A thin metal heat shield hangs inside the left cheek of our aircraft's engine cowl. Design the piece that holds it off the plastic cowl.

Four M3 screws come through the cowl into nuts on the shield. Measured along the shield from the lower rear screw, forward and up, they sit at (0, 0), (13, 45), (144, 30) and (136, -12) mm. The gap from the shield's outer face to the cowl's inside is 4.5, 5.4, 4.5 and 5.3 mm at those screws. It grows to about 8 mm midway, because the cowl bulges.

The load is only the shield's own shaking. Cool inlet air is bled along this cheek, but heat soaking in after shutdown hasn't been measured. Air should still pass between shield and cowl. We need 40 a year.

The gap differs at every screw and the cowl is curved, so the piece needs four seats of different shape. Powder printing in PA12 gives these without a tool, and the nylon conducts little heat to the cowl.

Each screw passes a 10 mm post with a 3.4 mm hole. The post's outer end follows the cowl's inside, less a thin glue line, so tightening the screw doesn't dent the shell. Three bars, 12 mm wide, join the posts into one piece that can be placed in one go. The lower bar runs along the bled air and is 4 mm thick, which fits the narrow gaps. The fourth side, the top, stays open. But the bled air comes from the front, and the front and rear bars stand across it: at 4 mm they would leave it 1 mm or less, and little of it would pass between shield and cowl. So these two bars are 1.5 mm thick, which leaves the air over 2 mm.

The weak point is heat after shutdown. PA12 stays only if the measured temperature allows it.

The model, in FreeCAD:

```python
"""Left baffle frame, where it sits in the aircraft: x points forward, y to the left, z up. The lower rear screw meets the shield at x = 580, y = 166.5, z = 162."""

import math
import FreeCAD as App
import Part
from FreeCAD import Vector

SKIN = 2.5
BOND = 0.13
SEAM = 0.6
DRAFT = 3  # belly and back fall away from the centre seam
SIDE = 175
BELLY = -3
COWL_X, NOSE_X = 470, 806
NOSE = [(COWL_X, SIDE, BELLY, 278, 42, 54), (500, SIDE, -2, 276, 43, 54), (560, 174, 1, 273, 46, 54), (640, 171, 11, 269, 58, 56), (710, 162, 29, 263, 78, 60), (760, 149, 49, 257, 90, 70),
        (786, 129, 63, 254, 90, 80), (798, 107, 70, 253, 86, 84), (NOSE_X, 92, 73, 253, 84, 84)]
NOSE_RUNS = (710, 786)
BAFFLE_SCREWS = [(593, 207), (580, 162), (724, 192), (716, 150)]


def tan(degrees):
    return math.tan(math.radians(degrees))


def steps(a, b, n):
    return [a + (b - a) * k / n for k in range(n + 1)]


CLEAR = {3: 3.4, 4: 4.5, 5: 5.5, 6: 6.6, 8: 9, 10: 11}


def row_at(rows, x):
    """The row at x, on curves that pass through the given rows and never overshoot them."""
    rates = [[(v - u) / (b[0] - a[0]) for u, v in zip(a, b)] for a, b in zip(rows, rows[1:])]
    slopes = [rates[0], *([2 * p * q / (p + q) if p * q > 0 else 0 for p, q in zip(a, b)] for a, b in zip(rates, rates[1:])), rates[-1]]
    k = min(max(sum(r[0] <= x for r in rows) - 1, 0), len(rows) - 2)
    h = rows[k + 1][0] - rows[k][0]
    t = (x - rows[k][0]) / h
    if not 0 <= t <= 1:
        return [a + (x - rows[k][0]) * r for a, r in zip(rows[k], rates[k])]
    return [(1 + 2 * t) * (1 - t) ** 2 * a + t * (1 - t) ** 2 * h * p + t * t * (3 - 2 * t) * b + t * t * (t - 1) * h * q for a, b, p, q in zip(rows[k], rows[k + 1], slopes[k], slopes[k + 1])]


def trace(curves):
    """Points and headings along lines (two poles) and cubics (four). A half section runs from one edge of its parting plane, v = 0, to the other, with u rising."""
    out = []
    for poles, strips in curves:
        p = [complex(*q) for q in poles]
        a, b, c, d = p if len(p) == 4 else steps(*p, 3)
        for t in steps(0, 1, strips)[bool(out):]:
            way = (1 - t) ** 2 * (b - a) + 2 * t * (1 - t) * (c - b) + t * t * (d - c)
            out.append(((1 - t) ** 3 * a + 3 * t * (1 - t) ** 2 * b + 3 * t * t * (1 - t) * c + t ** 3 * d, way / abs(way)))
    return out


def corner(a, tip, b):
    return [a, *(tuple(p + (q - p) * 0.56 for p, q in zip(end, tip)) for end in (a, b)), b]


def nose_section(x, strips=18):
    """Half a section of the fuselage at x: belly, corner, side, corner, back. u is z, v is y."""
    _, wide, z0, z1, r0, r1 = row_at(NOSE, x)
    lean = tan(DRAFT)
    low, high = (z0 + wide * lean + r0, wide), (z1 - wide * lean - r1, wide)
    belly, back = (z0 + (wide - r0) * lean, wide - r0), (z1 - (wide - r1) * lean, wide - r1)
    return trace([([(z0, 0), belly], 1), (corner(belly, (low[0] - r0, wide), low), strips), ([low, high], 1),
                  (corner(high, (high[0] + r1, wide), back), strips), ([back, (z1, 0)], 1)])


def inset(section, s, wall):
    """The section at s, moved in by a wall that is measured square to the skin."""
    out = []
    for (p, way), (a, _), (b, _) in zip(section(s), section(s - 0.5), section(s + 0.5)):
        inward = way * -1j
        slope = abs(((b - a) * inward.conjugate()).real)
        out.append((p + inward * wall * min(math.hypot(1, slope), 2), way))
    return [(complex(p.real, 0) if k in (0, len(out) - 1) else p, way) for k, (p, way) in enumerate(out)]


def outline(x, wall):
    points = inset(nose_section, x, wall)
    edges = []
    for (a, u), (b, v) in zip(points, points[1:]):
        curve = Part.BezierCurve()
        curve.setPoles([Vector(x, q.imag, q.real) for q in (a, a + u * abs(b - a) / 3, b - v * abs(b - a) / 3, b)])
        edges.append(curve.toShape())
    return Part.Wire(edges)


def cheek_skins(wall, count=10):
    """The inner face of the cowl's cheek, lofted from station to station through so many sections"""
    stations = (COWL_X + SEAM, *NOSE_RUNS)
    return [Part.makeLoft([outline(x, wall) for x in steps(a, b, count)], False, False, False, 8) for a, b in zip(stations, stations[1:])]


def baffle_place():
    """The plane of the heat shield inside the cowl's cheek; z points out."""
    a, b = (Vector(x, row_at(NOSE, x)[1] - 7, 0) for x in (BAFFLE_SCREWS[1][0], BAFFLE_SCREWS[2][0]))
    down = Vector(0, 0, -1)
    return App.Placement(a, App.Rotation(b - a, down, (b - a).cross(down), "XYZ"))


def baffle_holes():
    return [Vector(x - BAFFLE_SCREWS[1][0], -z, 0) for x, z in BAFFLE_SCREWS]


def slot(a, b, width, thick):
    """A bar with round ends about a and b"""
    along = (b - a).normalize() * (width / 2)
    side = Vector(-along.y, along.x, 0)
    wire = Part.Wire([
        Part.LineSegment(a - side, b - side).toShape(),
        Part.Arc(b - side, b + along, b + side).toShape(),
        Part.LineSegment(b + side, a + side).toShape(),
        Part.Arc(a + side, a - along, a - side).toShape(),
    ])
    return Part.Face(wire).extrude(Vector(0, 0, thick))


def make_baffle_frame():
    """Four posts that hold the heat shield off the cowl, and the bars between them"""
    holes = baffle_holes()
    corners = [holes[k] for k in (0, 1, 3, 2)]
    solids = []
    for bars, thick in ((corners, 1.5), (corners[1:3], 4)):  # only the lower bar is thick; the bled air crosses the other two
        solids += [slot(a, b, 12, thick) for a, b in zip(bars, bars[1:])]
    solids += [Part.makeCylinder(10 / 2, 14, at) for at in holes]
    frame = solids[0].multiFuse(solids[1:]).removeSplitter()
    for at in holes:
        frame = frame.cut(Part.makeCylinder(CLEAR[3] / 2, 14, at))
    frame = frame.transformed(baffle_place().toMatrix())
    # the skin splits the post tops off; the frame is the largest piece
    pieces, _ = frame.generalFuse(cheek_skins(SKIN + BOND))
    return max(pieces.Solids, key=lambda piece: piece.Volume).removeSplitter()


result = make_baffle_frame()
Part.show(result)
```
